- This part ends the stack of stator rows in a turbomolecular pump. It passes a spring's force into the stack, centres the last row and surrounds the rotor's top blades.
- Heights are from the last row's top face, up positive.
- Last row: two loose half rings, rim 196.7 mm across, from -11 to 0. Below it an aluminium ring offers a spigot 196.92 mm across, from -14 to -11.
- Rotor blades: tips 190 mm across, from +1 to +19, 36,000 rpm.
- Steel casing, lowered on last: bore 202 mm, with a shoulder facing down at +22 that narrows it to 192 mm.
- Wave spring under that shoulder: 195.4 mm inside, 201.4 mm outside, 620 N at 2 mm height.
- The stack may never lift more than 0.5 mm, since the blades pass 1 mm from the stators.
- Baking makes the stack outgrow the casing by about 0.08 mm.
- A burst rotor must stay inside the pump.
- High vacuum, some corrosive gas; 400 a year.

The spring sets the upper end. It works at 2 mm under a shoulder at +22, so its ledge lies at +20. Inside the ledge a lip rises to +21.5, 0.5 mm short of the shoulder. If a shock overcomes the spring, the lip strikes the casing while half the blade gap remains. The 0.08 mm of growth in a bake fits within that 0.5 mm.

The lip is 195 mm across, 0.2 mm clear of the spring all round, and keeps it in place while the casing comes down.

At the lower end a skirt hangs 13.5 mm, past the 11 mm stator rims and 2.5 mm over the spigot beneath. Its 197 mm bore holds the two halves together and centres the ring.

The body between is 192 mm inside and 201.6 mm outside. That gives the blade tips 1 mm of clearance and puts 4.8 mm of metal round them as part of the burst barrier. I turn the ring from 6061-T6 tube, so it grows with the aluminium spigot it fits.

CAD program (OpenSCAD, mm):

```openscad
// Top spacer.

$fn = 360;

EDGE = 0.3;  // broken corners of turned pieces
HEIGHT = 320;
INLET_T = 16;
THROAT_D = 192;
INLET_Z = HEIGHT - INLET_T;
SHOULDER_Z = INLET_Z + 3;
WAVE_BORE = 195.4;
WAVE_ROOM = 2;
STACK_PLAY = 0.5;
HIGH_ROW_H = 11;  // height of the topmost stator
SPACER_D = 201.6;
STEP_D = 197;
STEP_LAP = 2.5;
STATOR_Z = 274;  // underside of the topmost stator
SPACER_Z = STATOR_Z + HIGH_ROW_H;

// It stands on the topmost stator; its skirt centres that stator's halves and nests on the step below.
// The topmost step seats the wave spring.
height = SHOULDER_Z - STACK_PLAY - SPACER_Z;
skirt = STATOR_Z - STEP_LAP - SPACER_Z;
step = WAVE_ROOM - STACK_PLAY;

r_throat = THROAT_D / 2;
r_step = WAVE_BORE / 2 - 0.2;
r_skirt = STEP_D / 2;
r_outer = SPACER_D / 2;

// Half section (radius, height), anticlockwise, with its outer corners broken.
module spacer_section() {
    polygon([
        [r_skirt, skirt + EDGE], [r_skirt + EDGE, skirt],
        [r_outer - EDGE, skirt], [r_outer, skirt + EDGE],
        [r_outer, height - step - EDGE], [r_outer - EDGE, height - step],
        [r_step, height - step],
        [r_step, height - EDGE], [r_step - EDGE, height],
        [r_throat + EDGE, height], [r_throat, height - EDGE],
        [r_throat, EDGE], [r_throat + EDGE, 0],
        [r_skirt, 0]
    ]);
}

rotate_extrude() spacer_section();
```
